This plate joins a robot's forearm to the reducer that rolls it. Positions are (left, up) in mm from the roll axis. Behind it, the reducer's output has a 72 mm spigot 3 mm high, an O-ring round it in the face, and on a 92 mm circle eight M6 threads and, straight left between two of them, a hole for an 8 mm pin. The fixed housing round it, 170 mm across, ends 2 mm behind that face. The forearm's face lies 14 mm ahead. Three M10 screws come from the forearm at (−69, −69), (69, −69) and (69, 32). At (−42, 100) and (4, 100) the forearm is closed and has M10 threads of its own. Its holes for 8 mm locating pins, which like the reducer's pin are pressed into this plate, are at (−19, 100) and (19, −70). A 54 mm sleeve with a 66 mm collar, 8 mm thick and half of it let into the forearm, passes through and must seal against grease. A gauge that sets the zero of the roll is screwed to two M4 threads in the lower edge, at (−58, −82) and (−48, −82). The joint carries 100 N·m of twist at peak and about 70 N·m of static bending. Annual quantity: 1,500.

The bolt pattern is wide and lopsided, so I cast the outline in A356 and mill the faces, seats and holes. Sawn from plate, only a fifth of its 196 × 198 mm rectangle would fall outside the outline, but the whole edge would have to be cut on each of 1,500 plates a year; the mould gives it ready.

All 14 mm of thickness is put to use. The three front M10 screws get threads through the full depth, 1.4 diameters in aluminium. The eight M6 heads sink 7 mm from the front, so the forearm's face lies flat over them, and 7 mm of metal stays under each.

The two upper M10 screws must come from behind. Their heads sink 6 mm and stand out 4 mm, which is allowed because they pass outside the 170 mm housing.

The collar sits in a 66 mm seat 4 mm deep, with an O-ring step under it. The reducer's spigot enters a seat 4 mm deep, so the flat faces meet first. The spigot seat and pin holes are positioned within 0.025 mm. Paint covers the rest.

The part in CadQuery (millimetres):

```python
"""Roll flange. X runs forward along the roll axis, Y left and Z up; the rear face lies at x = 218."""

import math
import cadquery as cq

STOCK = 3
LEAD_IN = 0.5
O_RING_ROOM = 1.6
J4_FACE = 218
FOREARM_ROOT = 232
J4_BORE = 55
J4_SLEEVE_D = 54
J4_COLLAR = 66
J4_SEAT = 72
DRAFT = 2


def outline(points, x, by):
    """The wire at x through anticlockwise corners (y, z, radius), inset by a distance."""
    path = cq.Workplane("YZ", origin=(x, 0, 0))
    for k, (a, b, radius) in enumerate(points):
        here = cq.Vector(a, b)
        back = (cq.Vector(*points[k - 1][:2]) - here).normalized()
        ahead = (cq.Vector(*points[(k + 1) % len(points)][:2]) - here).normalized()
        bend = ahead.cross(back).z
        centre = here + (back + ahead) * (radius / abs(bend))
        reach = math.copysign(radius, bend) - by  # negative in a hollow corner
        arrive, leave = cq.Vector(-back.y, back.x), cq.Vector(ahead.y, -ahead.x)
        start, middle, end = [(centre + n.normalized() * reach).toTuple()[:2] for n in (arrive, arrive + leave, leave)]
        path = path.lineTo(*start) if k else path.moveTo(*start)
        path = path.threePointArc(middle, end)
    return path.close().val()


def stepped(d, depth, drill, drill_depth):
    """A reamed or tapped hole down from the origin, with its deeper pilot and the drill's tip."""
    tip = drill_depth + drill / 2 * math.tan(math.radians(20))
    return (
        cq.Workplane("XZ")
        .polyline([(0, 0), (d / 2, 0), (d / 2, -depth), (drill / 2, -depth), (drill / 2, -drill_depth), (0, -tip)])
        .close()
        .revolve(360, (0, 0), (0, 1))
        .val()
    )


J4_DOWEL = [(46, 0)]
FOREARM_BOLTS = [(-69, -69), (69, -69), (69, 32)]
FOREARM_REAR_BOLTS = [(-42, 100), (4, 100)]
FOREARM_DOWELS = [(-19, 100), (19, -70)]
ROLL_FLANGE = [(-82, -82, 13), (82, -82, 13), (82, 45, 20), (26, 116, 16), (-60, 116, 16), (-70, 16, 10), (-114, 16, 4), (-114, -58, 4), (-82, -58, 8)]

front = cq.Workplane("YZ", origin=(FOREARM_ROOT, 0, 0))
rear = cq.Workplane(cq.Plane(origin=(J4_FACE, 0, 0), xDir=(0, 1, 0), normal=(-1, 0, 0)))  # its y runs down
under = cq.Workplane(cq.Plane(origin=(J4_FACE + 7, 0, -82), xDir=(0, 1, 0), normal=(0, 0, -1)))

# The casting is drafted from its front, which stands STOCK proud of the machined face
slope = math.tan(math.radians(DRAFT))
blank = cq.Solid.makeLoft(
    [
        outline(ROLL_FLANGE, FOREARM_ROOT, STOCK * slope),
        outline(ROLL_FLANGE, J4_FACE, (FOREARM_ROOT + STOCK - J4_FACE) * slope),
    ],
    True,
)

# J4 output seat, sleeve bore, O-ring seat and sleeve seat
o_ring = FOREARM_ROOT - 4 - O_RING_ROOM
bore = (
    cq.Workplane("XY")
    .polyline([
        (J4_FACE, 0),
        (J4_FACE, J4_SEAT / 2 + LEAD_IN),
        (J4_FACE + LEAD_IN, J4_SEAT / 2),
        (J4_FACE + 4, J4_SEAT / 2),
        (J4_FACE + 4, J4_BORE / 2),
        (o_ring, J4_BORE / 2),
        (o_ring, (J4_SLEEVE_D + 5.4) / 2),
        (FOREARM_ROOT - 4, (J4_SLEEVE_D + 5.4) / 2),
        (FOREARM_ROOT - 4, J4_COLLAR / 2),
        (FOREARM_ROOT - LEAD_IN, J4_COLLAR / 2),
        (FOREARM_ROOT, J4_COLLAR / 2 + LEAD_IN),
        (FOREARM_ROOT, 0),
    ])
    .close()
    .revolve(360, (0, 0), (1, 0))
)
piece = cq.Workplane(obj=blank).cut(bore)

# J4 output screws, M6
piece = piece.copyWorkplane(front).polarArray(46, 22.5, 360, 8).cboreHole(6.6, 11, 7)

# rear bolts, M10
piece = piece.copyWorkplane(rear).pushPoints([(y, -z) for y, z in FOREARM_REAR_BOLTS]).cboreHole(11, 18, 6)

# front bolts, M10 tapped through
piece = piece.copyWorkplane(front).pushPoints(FOREARM_BOLTS).hole(10)

# J4 dowel and forearm dowels
j4_dowel = stepped(8, 9, 7.8, 10)
piece = piece.copyWorkplane(rear).pushPoints(J4_DOWEL).cutEach(lambda loc: j4_dowel.moved(loc), True)
forearm_dowel = stepped(8, 8.5, 7.8, 9.5)
piece = piece.copyWorkplane(front).pushPoints(FOREARM_DOWELS).cutEach(lambda loc: forearm_dowel.moved(loc), True)

# J4 zero gauge, M4 tapped
gauge_tap = stepped(4, 8, 3.3, 9.4)
piece = piece.copyWorkplane(under).pushPoints([(-58, 0), (-48, 0)]).cutEach(lambda loc: gauge_tap.moved(loc), True)

result = piece
```
